In a serving robot, a coil spring presses each drive wheel to the floor. This part holds the spring's upper end down from a deck that is too high for the spring to reach.

- The deck is 3 mm steel, with a 9 mm hole for an M8 screw from above.
- The spring's upper end must be 109.9 mm below the deck's underside, on the hole's axis.
- The spring is 28 mm outside and 22 mm inside, with closed ends. It pushes with 113 N at rest and 181 N when the wheel is fully raised.
- Its lower end moves with the swing arm, by up to about 8 mm fore and aft and 5.5 degrees of tilt either way, so the upper end must not wander sideways.
- The yearly need is 300.

With 181 N at most, strength decides nothing here; length and a good seat do. A solid round post is the simplest answer, turned from 28.6 mm aluminium bar in two set-ups. That bar is just wider than the 28 mm spring, so the whole end coil has a face to stand on.

The seat is 109.9 mm from the deck. Beyond it a spigot, 21 mm across and 6 mm long, enters the spring with 0.5 mm of play all round and keeps it from creeping sideways. Its 1 mm chamfer finds the coil when the deck is lowered over both springs at once.

The upper end is tapped M8, 22 mm deep. A 20 mm screw through the 3 mm deck gets 17 mm of thread, about twice its diameter, which suits aluminium.

The part in CadQuery (millimetres):

```python
"""Spring post."""

import cadquery as cq

PLATE_8 = 7.94
CASTOR_H = 70
PLATE_TOP = CASTOR_H + PLATE_8
LOW_PILLAR = 217
DECK2_Z = PLATE_TOP + LOW_PILLAR
WHEEL_D = 150
AXLE_Z = WHEEL_D / 2
HUB_R = 43
SWING_TOP = AXLE_Z + HUB_R
SPRING_FITTED = 71
SPRING_POCKET = (29, 4)
SPRING_Z = SWING_TOP - SPRING_POCKET[1]
SPRING_POST_D, SPRING_POST_L, SPRING_GUIDE_D, SPRING_GUIDE_L = 28.575, DECK2_Z - SPRING_Z - SPRING_FITTED, 21, 6

PILLAR_TAP = 22


def make_spring_post():  # from the spring's seat; its spigot centres the spring
    return (
        cq.Workplane("XY")
        .circle(SPRING_POST_D / 2)
        .extrude(SPRING_POST_L)
        .faces(">Z").edges().chamfer(0.5)
        .faces("<Z").workplane()
        .circle(SPRING_GUIDE_D / 2)
        .extrude(SPRING_GUIDE_L)
        .faces("<Z").edges().chamfer(1)
        .faces(">Z").workplane()
        .hole(8, PILLAR_TAP)
    )


result = make_spring_post()
```
